A pneumatic tamper has no separate control valve, so its piston must both strike and reverse its own air, at 5.5 to 6.9 bar and over a 60 mm stroke. Measured up from the cylinder's nose face, where a wiper keeps out grit, the bore is 42 mm wide to a step at 74 mm and 53 mm wide from there to a closed end at 158 mm; live air enters at 90 to 96 mm, and through a 1.5 mm bleed hole at 76 mm, which starts the lift while the head covers the other holes; exhaust leaves by a groove at 18 to 36 mm. The foot below has an M30 x 2 thread in a hole 46 mm deep, whose mouth is 31 mm wide for 5 mm to suit a 27 x 2.5 mm O-ring; it is tightened to 678 N·m with spanners and must stay 25 mm clear of the nose at the top of the stroke; we build 400 a year.

Sliding fits, grit and blows call for a hard skin on a tough core: 16MnCr5, turned, milled, drilled, case-hardened and ground, with the thread left soft.

The lengths follow from the cylinder. The head is 158 − 74 − 60 = 24 mm long, the shank 25 + 60 + 74 = 159 mm. Both run with 0.05 mm of play.

Air under the head lifts it. About 24 mm up, the upper row of four 8 mm ports reaches live air, which flows through a 25 mm bore to the larger top face and drives the piston down. The lower row, 28 mm below, loses the exhaust groove at 22 mm. A 2 mm dish lets air onto the top when the head rests on the closed end.

The weakest section in the joint is the 27 mm groove behind the thread: 113 kN / 573 mm² = 197 MPa. The 32 mm flats end 19 mm above the shoulder, so they never enter the wiper.

CAD program (FreeCAD, mm):

```python
"""Piston. z = 0 is the shoulder that the foot seats on, not the cylinder's nose face; z points up to the head."""

import math
import FreeCAD as App
import Part
from FreeCAD import Vector

RUN = 0.05
FLAT_R = 1  # in the corners of spanner flats that are hardened
FOOT_THREAD = 30
FOOT_THREAD_L = 39
SMALL_BORE, BIG_BORE, STEP_Z = 42, 53, 74
HEAD_L, STROKE = 24, 60
PORT_COUNT = 4
EXHAUST_GROOVE = (47, 18, 36)
SHANK_OUT, FINGER_GAP = 50, 25
RAISED = STROKE - SHANK_OUT + FINGER_GAP
HEAD_Z = SHANK_OUT + RAISED + STEP_Z
PISTON_TOP = HEAD_Z + HEAD_L
PISTON_AF, PISTON_FLAT_Z, PISTON_FLAT_L = 32, 5, 14
PORT_D, PISTON_BORE = 8, 25  # two rows of four ports
DISH_D, DISH_L = 45, 2  # lets the air onto the top when the head rests on the closed end
INLET_OPENS = 24
EXHAUST_SHUTS = 22
INLET_PORT_Z = HEAD_Z - INLET_OPENS - PORT_D / 2
EXHAUST_PORT_Z = HEAD_Z - STEP_Z + EXHAUST_GROOVE[2] - EXHAUST_SHUTS + PORT_D / 2
PISTON_BORE_Z = EXHAUST_PORT_Z - PORT_D / 2 - 1
PISTON_GROOVE = (27, -4, 0)
HEAD_RELIEF = (SMALL_BORE - 3, HEAD_Z - 3, HEAD_Z)
SHANK_D, HEAD_D = SMALL_BORE - RUN, BIG_BORE - RUN
# diameters and heights, with the chamfers drawn in
PISTON_OUTSIDE = [(FOOT_THREAD - 3, -FOOT_THREAD_L), (FOOT_THREAD, -FOOT_THREAD_L + 1.5), (FOOT_THREAD, 0),
                  (SHANK_D - 2, 0), (SHANK_D, 1), (SHANK_D, HEAD_Z),
                  (HEAD_D - 2, HEAD_Z), (HEAD_D, HEAD_Z + 1), (HEAD_D, PISTON_TOP - 1), (HEAD_D - 2, PISTON_TOP)]
PISTON_DISH = [(DISH_D, PISTON_TOP), (PISTON_BORE, PISTON_TOP - DISH_L)]


def drill_point(d):
    return d / 2 / math.tan(math.radians(59))


bore = [*PISTON_DISH, (PISTON_BORE, PISTON_BORE_Z), (0, PISTON_BORE_Z - drill_point(PISTON_BORE)), (0, -FOOT_THREAD_L)]
outline = [Vector(d / 2, 0, z) for d, z in PISTON_OUTSIDE + bore]
section = []
for a, b in zip(outline, outline[1:] + outline[:1]):
    for d, start, end in (PISTON_GROOVE, HEAD_RELIEF):
        if a.x == b.x and a.z <= start and end <= b.z:
            # round-bottomed groove, as wide as its round
            r, middle = (end - start) / 2, (start + end) / 2
            half = math.sqrt(r**2 - (d / 2 + r - a.x) ** 2)
            low, high = Vector(a.x, 0, middle - half), Vector(a.x, 0, middle + half)
            section.append(Part.LineSegment(a, low).toShape())
            section.append(Part.Arc(low, Vector(d / 2, 0, middle), high).toShape())
            a = high
    section.append(Part.LineSegment(a, b).toShape())
piston = Part.Face(Part.Wire(section)).revolve(Vector(0, 0, 0), Vector(0, 0, 1), 360)

# spanner flats
flat = Part.makeBox(PISTON_AF, 2 * PISTON_AF, PISTON_FLAT_L, Vector(PISTON_AF / 2, -PISTON_AF, PISTON_FLAT_Z))
along_y = [e for e in flat.Edges if abs(e.tangentAt(e.FirstParameter).y) > 0.99]
flat = flat.makeFillet(FLAT_R, along_y)
piston = piston.cut(flat).cut(flat.rotated(Vector(0, 0, 0), Vector(0, 0, 1), 180))

# ports
for z in (INLET_PORT_Z, EXHAUST_PORT_Z):
    port = Part.makeCylinder(PORT_D / 2, SMALL_BORE / 2, Vector(0, 0, z), Vector(1, 0, 0))
    for k in range(PORT_COUNT):
        piston = piston.cut(port.rotated(Vector(0, 0, 0), Vector(0, 0, 1), k * 360 / PORT_COUNT))

result = piston
Part.show(result)
```
